We need a reinforcement behind the door skin where the pull handle is mounted. The skin is 0.6 mm steel. Its two 5.5 mm holes are 400 mm apart, on a line 15 mm from the door's edge, where the sheet folds back with a 2 mm inside radius.

M5 x 10 cap screws, with 8.5 mm heads, come from inside the door, pass your part and the skin, and enter the handle. The handle's thread is 8 mm deep. People pull with up to 60 N at its middle, so 30 N at each screw.

The part ends up buried in the door's foam and can't be reached again. The handle can move to the door's other edge, so both edges are prepared, and the unused holes are plugged. That makes 2,000 a year.

Two 30 N pulls have to pass from small screw heads into thin sheet. A flat strip of 3 mm S235 does this. It is laser-cut, as it needs only an outline and two holes, and zinc-plated.

The thickness also suits the screw. With 3 mm of strip and 0.6 mm of skin, an M5 x 10 screw enters the handle by 6.4 mm. Through the skin alone it would enter 9.4 mm, and jam at the end of the 8 mm thread before it clamped anything.

The strip is 25 mm wide, centred on the holes. Its outer edge then lies 2.5 mm from the door's edge, about where the skin's bend begins, so it still lies flat.

At 460 mm long, one piece spans both screws and runs 30 mm past each. It keeps the 400 mm spacing by itself, which two loose pads in the foam would not. The 5.5 mm holes match those in the skin.

The model, in CadQuery:

```python
"""Handle backing."""

import cadquery as cq

PLATE = 3.0
HANDLE_PITCH = 400
SIDES = (-1, 1)

result = (
    cq.Workplane("XY")
    .rect(25, HANDLE_PITCH + 60)
    .pushPoints([(0, s * HANDLE_PITCH / 2) for s in SIDES])
    .circle(5.5 / 2)
    .extrude(-PLATE)
)
```
